Steering rods run along both flanks of a wheeled robot, just below deck height. Each flank needs a cover that keeps hands off them from above.

- Datum: x from the robot's centre line, y from its middle, z from the deck's top.
- The deck ends at x = 150. Four M5 through-holes lie at x = 139, y = ±70 and ±200.
- Moving screw heads reach up to z = −21, as far out as x = 286.
- Cross beams stand up from y = ±232 outward.
- The hub caps reach x = 305; stay inside them.
- A hand resting on the outer edge, 50 N, must not press the cover onto the rods.
- One design should serve both flanks. Four are needed a year.

One bent sheet is enough: a flat root screwed on the deck and a slope that reaches out to x = 300. I laser-cut it from 3 mm 5052-H32, which takes the bend well, and powder-coat it.

It bends at x = 165 and falls by 5°. That brings the outer edge 12 mm lower and narrows the gap a hand could enter. Above the outermost screw heads 11 mm remains. A 50 N hand, carried by only 150 mm of the sheet's width, bends the 150 mm overhang by about 2.4 mm, so it stays clear.

The length of 456 mm leaves 4 mm to each beam. The outer corners are cut back on a slant, from the full length at x = 235 to 330 mm at the edge. The piece is symmetrical end to end, so a half turn makes it fit the other flank. Its edges are drawn square and sharp, without a chamfer. Since people touch them, they must all be deburred and broken by 0.5 mm before the sheet is coated.

The part in build123d (millimetres):

```python
"""Wing."""

import math
from build123d import *

CLEAR = {2: 2.4, 2.5: 2.9, 3: 3.4, 4: 4.5, 5: 5.5, 6: 6.6, 8: 9, 10: 11}  # clearance holes
FLANGE_SCREW_X = 139
WING_SCREW_Y = (-200, -70, 70, 200)
WING_T = 3
WING_END = 228
WING_TIP = 300
WING_TIP_END = 165
WING_SHOULDER = 235
WING_BEND = 165
WING_SLOPE = 5
LOW = (Align.CENTER, Align.CENTER, Align.MIN)
SUB = Mode.SUBTRACT
X = Vector(1, 0, 0)
Z = Vector(0, 0, 1)


def grid(xs, ys):
    return [(x, y) for x in xs for y in ys]


def both(v):
    return (-v, v)


def bores(places, d, depth, rise=0):
    """Flat-bottomed or through holes, from each place down its z."""
    with Locations(*[p * Pos(0, 0, -depth) for p in places]):
        Cylinder(d / 2, depth + rise, align=LOW, mode=SUB)


def outline(*corners):
    """A face with straight sides through (x, y) or (x, y, corner radius)."""
    face = Face(Wire.make_polygon([c[:2] for c in corners]))
    for c in corners:
        if len(c) > 2 and c[2]:
            face = face.fillet_2d(c[2], [min(face.vertices(), key=lambda v: math.hypot(v.X - c[0], v.Y - c[1]))])
    return face if face.normal_at().Z > 0 else -face


def prism(plane, face, start, end, mode=Mode.ADD):
    """Extrudes a face that is drawn in the plane, from start to end along the plane's normal."""
    extrude((plane.offset(start) * face).faces(), end - start, dir=plane.z_dir, mode=mode)


def folded(points, t, r):
    """The section of bent sheet, t thick on the left of the line through these points, with the inside radius r."""
    p = [Vector(q) for q in points]
    normals = [Z.cross((b - a).normalized()) for a, b in zip(p, p[1:])]
    near, far = [(*points[0], 0)], [(*tuple(p[0] + normals[0] * t)[:2], 0)]
    for q, a, b in zip(p[1:], normals, normals[1:]):
        left = a.cross(b).Z > 0
        near.append((q.X, q.Y, r + t * left))
        far.append((*tuple(q + (a + b) * (t / (1 + a.dot(b))))[:2], r + t * (not left)))
    return outline(*near, points[-1], tuple(p[-1] + normals[-1] * t)[:2], *far[::-1])


def on_top(points, z):
    return [Pos(x, y, z) for x, y in points]


WING_SCREWS = grid(both(FLANGE_SCREW_X), WING_SCREW_Y)

root, drop = FLANGE_SCREW_X - 11, (WING_TIP + 5 - WING_BEND) * math.tan(math.radians(WING_SLOPE))
with BuildPart() as wing:
    prism(Plane.XZ, folded([(root, 0), (WING_BEND, 0), (WING_TIP + 5, -drop)], WING_T, 2 * WING_T), -WING_END, WING_END)
    slope = Plane((WING_BEND, 0, 0), x_dir=X.rotate(Axis.Y, WING_SLOPE), z_dir=Z.rotate(Axis.Y, WING_SLOPE))
    tip, shoulder = WING_TIP - WING_BEND, WING_SHOULDER - WING_BEND
    prism(slope, outline((shoulder, WING_END), (tip, WING_TIP_END), (tip, -WING_TIP_END), (shoulder, -WING_END), (shoulder, -250), (160, -250), (160, 250), (shoulder, 250)), -2, 6, SUB)
    bores(on_top([p for p in WING_SCREWS if p[0] > 0], WING_T), CLEAR[5], WING_T)

result = wing.part
```
